- Two of these close round the joint of a small air gripper and lock its head at any angle. The fitter slackens them at each job change to re-aim the head.
- Datum: the joint plane between a fixed stem above and a turning sleeve below, on their common axis.
- Each of the two ends in a neck, 6.8 mm in diameter, reaching 3.6 mm from the datum. The 1.5 mm next to the datum is a rim of 7.8 mm. Beyond the necks are hexagons, 9 mm over their corners.
- The lock must hold 0.2 N m, even if the necks differ slightly in diameter.
- The head must not drop while the lock is slack.
- The next gripper stands 26 mm away and also needs to turn, so keep within a 24 mm circle.
- 4,000 a year, used dry at -20 to 110 °C.

I make both halves alike: one clear hole with a counterbore, one M2 hole, each 6 mm from the axis. Turned half round, each takes the other's screw. That means one part, milled from brass flat bar and nickel plated.

The bore is 6.8 mm like the necks. A recess 8 mm wide and 3.2 high takes both rims, so the head hangs on when slack. It also leaves one land for each neck, from 1.6 mm out to the chamfered edge at 3.3. With unequal necks the worst split is 1.6 / (1.6 + 3.3), a third of the force.

Two M2 x 10 screws at 0.2 N m give about 1,000 N. The weaker neck then holds 2 x 320 x 0.15 x 3.4 mm = 0.33 N m.

The pair is 16 by 12.5 mm and 7 high, just short of the 7.2 mm between the hexagons. A 0.6 mm slit lets it close. The 4.4 mm counterbores break out at the chamfered corners, where the heads show; with them the pair sweeps 19.9 mm.

The part in CadQuery (millimetres):

```python
"""Clamp half."""

import cadquery as cq

edge_break = 0.2
neck_d = 6.8
recess_d, recess_height = 8, 3.2
clamp_width, clamp_height, clamp_corner, screw_offset = 16, 7, 1.2, 6
clamp_depth, clamp_slit = 12.5, 0.6
m2 = 2
m2_clear = 2.4
m2_head_height = 2
counterbore_d = 4.4
m2_sink_d = 2.5

neck = cq.Workplane("XY").circle(neck_d / 2).extrude(clamp_height / 2, both=True)
recess = cq.Workplane("XY").circle(recess_d / 2).extrude(recess_height / 2, both=True)
front = cq.Workplane("XZ", origin=(0, -clamp_depth / 2, 0))

half = (
    cq.Workplane("XY")
    .moveTo(0, -(clamp_depth + clamp_slit) / 4)
    .rect(clamp_width, (clamp_depth - clamp_slit) / 2)
    .extrude(clamp_height / 2, both=True)
    .edges("|Z and <Y")
    .chamfer(clamp_corner)
    .cut(neck)
    .faces("<Z or >Z")
    .edges()
    .chamfer(edge_break)
    .cut(recess)
    .copyWorkplane(front)
    .pushPoints([(screw_offset, 0)])
    .cboreHole(m2_clear, counterbore_d, m2_head_height)
    .pushPoints([(-screw_offset, 0)])
    .cskHole(m2, m2_sink_d, 90)
)

result = half
```
